Two supports hold a tilting burner case, and each stands on a single screw. Design the member that joins them inside the case, so that neither can turn.

Measure to the right from the left support's inner face, and up from the highest point that the case's floor reaches there. The right support's inner face is at 424.3 mm. The left support stands just outside the case, so the member passes through the case's left wall and, at 306 mm, through a heat baffle; both are notched to clear it as the case tilts. The nearest burner is 39 mm up, so everything must fit below it. Depth is free for about 60 mm.

A round leg, 19 mm in diameter, is welded underneath at 250 mm. At worst it carries the whole case, 275 N upward. On top, from 346 to 383 mm, sits a lug for the tilting screw. That screw pushes or pulls horizontally, at 45° to the left-right line, with up to 100 N, 44 mm up.

Both supports are stainless steel and will be welded to it. It is hot there. 200 a year.

The push on the lug twists this member while the leg bends it, and there is little height, so I choose a flat closed tube: 31.75 mm deep, 19.05 mm high, with a 2 mm wall. It is stainless 304, like the supports it is welded to, and stands the heat without paint.

The leg gives the larger load. With 275 N at 250 mm of a 424 mm span, the moment is 28 N m. The section modulus is 1,063 mm³, so the stress is 27 MPa, and the tube bends about 0.2 mm. Twist from the screw adds under 2 MPa.

The tube is sawn square to 424.3 mm, so its ends set the distance between the supports during welding. It has no holes. Its flat top and bottom give the lug and leg a seat anywhere along it.

The model, in FreeCAD:

```python
"""Bracket tie. z runs right from the left support's inner face, x to the back and y up.
The origin is on the tube's axis, about 12 mm above the brief's floor datum."""

import FreeCAD as App
import Part
from FreeCAD import Vector

SHEET = 1.9
STRAP = 4.76
TUBE_WALL = 2
COOKER_X = (250, 681)
PIVOT_GAP = 0.4
BRACKET_X = (COOKER_X[0] - PIVOT_GAP - STRAP, COOKER_X[1] - SHEET - PIVOT_GAP)  # their outer faces
TIE = (31.75, 19.05)
TIE_X = (BRACKET_X[0] + STRAP, BRACKET_X[1] - STRAP)


def span(ends):
    return ends[1] - ends[0]


def box_tube(w, h, wall, ends):
    """A length of box section along z."""
    length = span(ends)
    outer = Part.makeBox(w, h, length, Vector(-w / 2, -h / 2, ends[0]))
    outer = outer.makeFillet(2, [e for e in outer.Edges if e.BoundBox.ZLength > length / 2])
    iw, ih = w - 2 * wall, h - 2 * wall
    inner = Part.makeBox(iw, ih, length, Vector(-iw / 2, -ih / 2, ends[0]))
    return outer.cut(inner)


tie = box_tube(*TIE, TUBE_WALL, (0, span(TIE_X)))

result = tie
Part.show(result)
```
